At the robot's front corner a brush flicks dirt from the skirting into the suction path. You design its flexible body, which joins a rigid hub to three bristle tufts. Heights are from the floor, radii from the brush's axis, in mm. The nylon hub has a barrel 9.6 across, from 2.4 to 12.5 high. Its flange, 16 across, lies at 3.4 to 4.6 and has six 3 mm notches. The tufts stand 120° apart and run from radius 41 to 74. At the root they are 2 wide and 1.6 high, centred at height 4.4. Above sits the gearbox's guard ring, bore 25.4, underside at 12.5; hair must not find its way in there. The robot's belly is at 9, with a hole 29 across round the ring. The brush turns at 150 rpm with up to 0.08 N m, and strikes chair legs all day. One per robot, a million a year.

Arms that hit chair legs all day must bend and come back, while the hub has to stay stiff. So the body is TPE, moulded round the hub and the three tufts in one shot. It flows through the flange's notches, which carry the torque even if the bond fails.

Three arms run out to radius 48, so each holds the inner 7 mm of its tuft. They taper from about 6 to 4 mm in width, which spreads the bend over their length. At 3.8 mm thick they lie between heights 2.4 and 6.2, clear of floor and belly.

Round the hub the rubber forms a cup, 24 mm across, whose wall rises to 14.5, which is 2 mm inside the guard ring and 1.5 mm short of the gearbox's underside at 16. A hair is about 0.1 mm thick or less: if the wall ended 0.6 mm below the ring, it would leave an open way of about 1 mm, and hair that winds up the wall could slip over its rim. Inside the ring, hair has to climb a gap 0.8 mm wide, and a run with long hair must show that this keeps it out. The cup's floor, 3.2 mm thick, covers the flange on both sides.

CAD program (FreeCAD, mm):

```python
"""Side brush."""

import math

import FreeCAD as App
import Part
from FreeCAD import Vector

DRAFT = 0.6
SIDE_HUB_Z = 12.5
BRUSH_Z, BRUSH_HUB_D, BRUSH_FLANGE = 2.4, 9.6, (16, 3.4, 4.6)  # the rigid hub's flange lies in the rubber
BRUSH_ARM = 48
BRUSH_REACH = 74

ORIGIN, X, Z = Vector(0, 0, 0), Vector(1, 0, 0), Vector(0, 0, 1)


def polygon(*corners):
    """Straight from corner to corner; a third number rounds that corner."""
    points = [Vector(c[0], c[1], 0) for c in corners]
    ends, arcs = [], []
    for i, corner in enumerate(points):
        if len(corners[i]) < 3:
            ends.append((corner, corner))
            arcs.append(None)
            continue
        r = corners[i][2]
        back = (points[i - 1] - corner).normalize()
        ahead = (points[(i + 1) % len(points)] - corner).normalize()
        half = back.getAngle(ahead) / 2
        start = corner + back * (r / math.tan(half))
        end = corner + ahead * (r / math.tan(half))
        middle = corner + (back + ahead).normalize() * (r / math.sin(half) - r)
        ends.append((start, end))
        arcs.append(Part.Arc(start, middle, end).toShape())
    edges = []
    for i in range(len(points)):
        edges.append(Part.LineSegment(ends[i - 1][1], ends[i][0]).toShape())
        if arcs[i]:
            edges.append(arcs[i])
    return Part.Wire(edges)


def turned_solid(*path):
    """Revolved about z through points (r, z); a third number rounds that corner."""
    profile = Part.Face(polygon(*path))
    profile.rotate(ORIGIN, X, 90)
    return profile.revolve(ORIGIN, Z, 360)


def make_bristle_tuft():
    """Nylon bristles, fanned flat toward the floor."""
    sections = []
    for x, z, w, h in ((BRUSH_ARM - 7, 4.4, 2, 1.6), (BRUSH_ARM, 4.1, 2, 1.6), (BRUSH_ARM + 13, 1.9, 4, 1.3), (BRUSH_REACH, 0.55, 6, 1)):
        section = polygon((-w / 2, -h / 2, 0.4), (w / 2, -h / 2, 0.4), (w / 2, h / 2, 0.4), (-w / 2, h / 2, 0.4))
        # x to y, y to z
        section.Placement = App.Placement(Vector(x, 0, z), App.Rotation(Vector(1, 1, 1), 120))
        sections.append(section)
    return Part.makeLoft(sections, True, True)


def brush_tufts():
    tuft = make_bristle_tuft()
    return [tuft.rotated(ORIGIN, Z, 120 * k) for k in range(3)]


def make_brush_hub():
    """The hub's outside; the rubber flows through the notches of its flange."""
    d, low, high = BRUSH_FLANGE
    r = BRUSH_HUB_D / 2
    height = SIDE_HUB_Z - high
    flange = Part.makeCylinder(d / 2, high - low, Vector(0, 0, low))
    notch = Part.makeCylinder(1.5, high - low, Vector(d / 2, 0, low))
    for k in range(6):
        flange = flange.cut(notch.rotated(ORIGIN, Z, 60 * k))
    flange = flange.rotated(ORIGIN, Z, 30)
    upper = Part.makeCone(r, r - height * math.tan(math.radians(DRAFT)), height, Vector(0, 0, high))
    lower = Part.makeCylinder(r, low - BRUSH_Z, Vector(0, 0, BRUSH_Z))
    return flange.fuse(upper).fuse(lower).removeSplitter()


def make_arm(z0, z1):
    """Has its own size at the top, z1, and narrows downward by the draft; a block fills its root."""
    inset = (z1 - z0) * math.tan(math.radians(DRAFT))
    slope = (3.2 - 2.1) / (BRUSH_ARM - 8)
    side = inset * math.hypot(1, slope)
    root, tip = 3.2 - side, 2.1 + slope * inset - side
    x = BRUSH_ARM - inset
    upper = [Vector(8, -3.2, z1), Vector(BRUSH_ARM, -2.1, z1), Vector(BRUSH_ARM, 2.1, z1), Vector(8, 3.2, z1)]
    lower = [Vector(8, -root, z0), Vector(x, -tip, z0), Vector(x, tip, z0), Vector(8, root, z0)]
    outlines = [upper, lower[::-1]]
    for i in range(4):
        j = (i + 1) % 4
        outlines.append([lower[i], lower[j], upper[j], upper[i]])
    faces = [Part.Face(Part.makePolygon(points + points[:1])) for points in outlines]
    arm = Part.makeSolid(Part.makeShell(faces))
    arm = arm.cut(Part.makeCone(10.5 + inset, 10.5, z1 - z0, Vector(0, 0, z0)))
    block = Part.makeBox(11.5 - 8.4, 6, 3, Vector(8.4, -3, z0))
    return arm.fuse(block).removeSplitter()


low, top, floor, bore = BRUSH_Z, SIDE_HUB_Z + 2, BRUSH_FLANGE[2] + 1, BRUSH_HUB_D / 2 - 0.5  # the cup's wall stands 2 mm up in the guard ring, to keep hair out
brush = turned_solid((bore, low), (12, low, 3.6), (12, low + 3.8), (11.9, top), (10.2, top), (10, floor, 1.5), (bore, floor))
arm = make_arm(low, low + 3.8)
for k in range(3):
    brush = brush.fuse(arm.rotated(ORIGIN, Z, 120 * k))
for tool in [*brush_tufts(), make_brush_hub()]:
    brush = brush.cut(tool)

result = brush
Part.show(result)
```
